- Floor of a fan casing under a shredding mill; it also closes the belt guard below from above. 150 a year.
- Datum: rotor axis, x right, y rearward, in mm.
- Fan wall, 3 thick, stands on the floor. Inner face: radius 210 about (20, 6) from 0 to 136 degrees; radius 245 about (-15, 0) from 180 to 360 degrees; then straight from (-260, 0) to (-260, 500). The outlet duct's other wall stands at x = -130.
- Four 20 mm rods hang the casing from the mill, at (±195, -195) and (±110, 212).
- A rotating 50 mm sleeve passes through at (0, 0).
- A motor shaft passes through at (40, 406), in a 180 mm tube that stands on the floor. Its key sweeps a radius of 22.6, and the motor shifts 30 each way along y.
- Belt guard: x -149 to 169, y -112 to 528; flange holes at x -140 and 160, y -42 and 458.
- Dry, dusty air.

Fan and belt guard lie one above the other, so one sheet can serve both. I laser-cut it from 3 mm S235, the thickness of the wall welded to it. It has no folds, and the odd outline costs no tool.

The edge follows the fan wall 7 mm outside its inner face. With the wall 3 mm thick, 4 mm of ledge remains for a weld from outside. At the two front hanger rods the outline has lugs of 16 mm radius, so these 20 mm rods stand on full metal.

A rectangular tail runs back to y = 532. It carries the two rear rods and covers the guard's rear end at 528. Four 5 mm holes, drilled after cutting, take press-in studs, so the guard comes off from below.

The sleeve's hole is 53 mm. The casing hangs on the mill and moves with the rotor, so 1.5 mm all round is enough and little air leaks. The motor's hole must allow for belt tensioning: 2 x (30 + 22.6) = 105 mm, so I make it 110.

The part in build123d (millimetres):

```python
"""Fan floor."""

import math
from build123d import *

FAN_R = 260
FAN_T = 3
MOUTH = 130
DUCT_END = 500
TONGUE_ARC, OUTLET_ARC = ((20, 6), 210), ((-15, 0), 245)  # the volute's two arcs: centre and radius
FAN_LEDGE = 7
DUCT_X = MOUTH / 2 - FAN_R
TIE_BOLTS = [(s * x, y) for x, y in ((195, -195), (110, 212)) for s in (-1, 1)]
MOTOR_AT = (40, 406)
SLEEVE_D = 50
FLOOR_TAIL = (437, 532)
TIE_LUG_R = 16
MOTOR_HOLE = 110
GUARD_AT = (10, 208)
GUARD_STUDS = [(x, y) for x in (-150, 150) for y in (-250, 250)]
M5 = 5
CUT = Mode.SUBTRACT


def volute(grow):
    """The fan's wall in plan, grown outward: from the tongue round both arcs to the end of the duct."""
    (start, small), (middle, large) = TONGUE_ARC, OUTLET_ARC
    with BuildLine() as line:
        first = CenterArc(start, small + grow, 0, math.degrees(math.acos((MOUTH - FAN_R - start[0]) / small)))
        second = CenterArc(middle, large + grow, 180, 180)
        Line(first @ 0, second @ 1)
        tail = Line(second @ 0, (-FAN_R - grow, DUCT_END))
    return line.line, first @ 1, tail @ 1


def fan_outline():
    """Volute and duct with a ledge all round, and a lug for each tie spacer."""
    line, tongue, tail = volute(FAN_LEDGE)
    with BuildSketch() as outline:
        with BuildLine():
            add(line)
            Line(tongue, tail)
        make_face()
        with Locations((DUCT_X, 0)):
            Rectangle(MOUTH + 2 * FAN_LEDGE, DUCT_END, align=(Align.CENTER, Align.MIN))
        with Locations(*TIE_BOLTS):
            Circle(TIE_LUG_R)
        for x, y in TIE_BOLTS:
            with Locations(Pos(x, y) * Rot(0, 0, math.degrees(math.atan2(y, x)))):
                Rectangle(3 * TIE_LUG_R, 2 * TIE_LUG_R, align=(Align.MAX, Align.CENTER))
    return outline.sketch


with BuildPart() as floor:
    with BuildSketch():
        add(fan_outline())
        with Locations((-FAN_R - FAN_LEDGE, 0)):
            Rectangle(*FLOOR_TAIL, align=Align.MIN)
        for places, d in (([(0, 0)], SLEEVE_D + 3), ([MOTOR_AT], MOTOR_HOLE), ([(GUARD_AT[0] + x, GUARD_AT[1] + y) for x, y in GUARD_STUDS], M5)):
            with Locations(*places):
                Circle(d / 2, mode=CUT)
    extrude(amount=-FAN_T)

result = floor.part
```
